Between the two panes of a shed window stands a post that carries their inner edges and a pair of plastic face frames. Take x and y from the window's centre and depth from the wall ribs' outer crests. The panes have 5 mm holes for M4 bolts at x = ±32, y = ±95, ±280 and ±345, and their backs lie 0.8 mm in front of the crests; the face frames need 4.2 mm tapping screws at x = 0, y = ±120 and ±350. Below y = -330 ribbed wall sheet fills the bay, with a 28 mm trough at x = 0 and flat crests beside it, which have 4.5 mm holes for the bolts at y = -345, and sill strips start at x = ±44. An eave beam's underside is at y = 359, and a head strip in front of the panes ties the upper bolts to it. The view opens at x = ±53. Gusts of 0.3 kN/m² load the post with 0.09 N/mm. Output is 10,000 sheds a year, with one post each.

A shallow channel gives a flat face for two panes and enough depth to stand the wind. It is 84 mm wide, which leaves 11 mm to the view on each side, and 20.8 mm deep with its flanges turned into the shed. It is roll-formed from 0.8 mm pre-painted galvanised steel.

Over the 690 mm between end bolts the wind gives 0.09 x 690²/8 = 5,400 N·mm. With a section modulus of about 200 mm³ that is 27 MPa, and the post bows less than 0.5 mm.

The face bridges the trough and rests on the crests beside it, so the foot needs no bracket. The flanges would run into those crests, so they are notched away below y = -328, leaving an 80 mm wide tongue down to y = -364. The top stops at y = 356, 3 mm under the eave beam.

Twelve 4.5 mm holes take the panes' bolts, and four 3.2 mm pilots on the centre line take the face frames' screws.

CAD program (FreeCAD, mm):

```python
"""Mullion. x runs across and z up from the window's centre, so z is the brief's y.
Here y runs into the shed from the back of the wall's troughs, 15 mm behind the crests."""

import FreeCAD as App
import Part
from FreeCAD import Vector

FRAME = 0.8
PILOT = 3.2
BOLT_HOLE = 4.5
WALL_RIB = 15
FRAME_SCREWS = (-350, -120, 120, 350)
PANE_BACK = WALL_RIB + FRAME
MULLION = 42
FLANGE_END = 5
STRIP_END = 356
WINDOW_SILL, DRIP = -330, -364  # the short panels' top, and the foot of what laps over them
PANE_INNER = 32
PANE_ROWS = (-280, -95, 95, 280)
PANE_END = 345


def rounded_bar(half_width, back, radius):
    """Full-length bar from y = back to the flange ends, its two long back edges rounded."""
    bar = Part.makeBox(
        2 * half_width, FLANGE_END - back, STRIP_END - DRIP, Vector(-half_width, back, DRIP)
    )
    edges = [
        e
        for e in bar.Edges
        if abs(e.Vertexes[0].Z - e.Vertexes[-1].Z) > 1
        and all(abs(v.Y - back) < 1e-6 for v in e.Vertexes)
    ]
    return bar.makeFillet(radius, edges)


# Bent channel, open towards +y
part = rounded_bar(MULLION, -PANE_BACK, 2 * FRAME).cut(
    rounded_bar(MULLION - FRAME, -WALL_RIB, FRAME)
)

# The flanges stop above the sill
notches = [
    Part.makeBox(10, 100, WINDOW_SILL + 2 - DRIP, Vector(s * (MULLION + 3) - 5, -50, DRIP))
    for s in (-1, 1)
]
part = part.cut(notches)

pane_seats = [(x, z) for x in (-PANE_INNER, PANE_INNER) for z in (*PANE_ROWS, -PANE_END, PANE_END)]
holes = [(x, z, BOLT_HOLE) for x, z in pane_seats] + [(0, z, PILOT) for z in FRAME_SCREWS]
part = part.cut(
    [
        Part.makeCylinder(d / 2, 3 * FRAME, Vector(x, -PANE_BACK - FRAME, z), Vector(0, 1, 0))
        for x, z, d in holes
    ]
)

result = part.removeSplitter()
Part.show(result)
```
